On the side of a robot's turret a cast box lets the cables out toward the shoulder. This piece closes the box and holds the end of a 28 mm conduit inside it. From the rear lower screw, forward and up, the M5 threads are at (0, 0), (0, 68), (92, 68) and (119, 3). Before draft the box's outline runs from −8 to 130 along the bottom, from −8 to 100 along the top, and from −8 to 76 in height, and its front edge bends at (123, 27); the draft leaves the box's face 1.8 mm smaller all round. The conduit passes (87, 31), rising forward at 30 degrees, and is held by a bought saddle with two M4 screws 44 mm apart across it. The shoulder swings through 235 degrees and flexes the conduit each time. Fitters open the box for cable work. We build 500 a year.

Since the conduit is clamped inside, the plate can stay flat: the saddle goes on its inner face, and plate and conduit come away together when a fitter opens the box.

The sheet is mild steel, laser-cut to the box's outline before draft, with its bent, sloping front edge, so it stands 1.8 mm over the face all round. It is 4 mm thick for the sake of the saddle's threads: M4 gets 5.7 turns, which carry the saddle's pull without nuts. The conduit's constant flexing could still work the screws loose, so they go in with thread locker. A 6 mm screw through the saddle's 2 mm strap ends flush with the outside.

The two tapped holes lie 22 mm to each side of (87, 31), on a line square to the conduit, so the saddle aims it up at 30 degrees. Four 5.5 mm holes take the M5 screws. The plate is tumbled to break its edges, then powder-coated against coolant with the two M4 threads plugged.

The model, in CadQuery:

```python
"""Exit plate. x runs forward, y up, and z outward from the inner face; the rear lower screw, the brief's (0, 0), is at (-143, 223)."""

import cadquery as cq

CLEARANCE = {3: 3.4, 4: 4.5, 5: 5.5, 6: 6.6, 8: 9, 10: 11}  # ISO 273 medium

EXIT_BOX = [(-151, 215, 5), (-13, 215, 7), (-20, 250, 30), (-43, 299, 7), (-151, 299, 5)]
EXIT_SCREWS = [(-143, 291), (-51, 291), (-143, 223), (-24, 226)]
EXIT_CLAMP = (-56, 254)
EXIT_SLOPE = 30
SADDLE_SCREW = 22
TAPPED_SHEET = 4

plate = cq.Workplane("XY").polyline([(x, y) for x, y, r in EXIT_BOX]).close().extrude(TAPPED_SHEET)
for x, y, r in EXIT_BOX:
    plate = plate.edges("|Z").edges(cq.selectors.NearestToPointSelector((x, y, TAPPED_SHEET / 2))).fillet(r)

result = (
    plate.faces(">Z")
    .workplane(origin=(0, 0, 0))
    .pushPoints(EXIT_SCREWS)
    .hole(CLEARANCE[5])
    .faces(">Z")
    .workplane(origin=(*EXIT_CLAMP, 0))
    .polarArray(SADDLE_SCREW, 90 + EXIT_SLOPE, 360, 2)
    .hole(4)
)
```
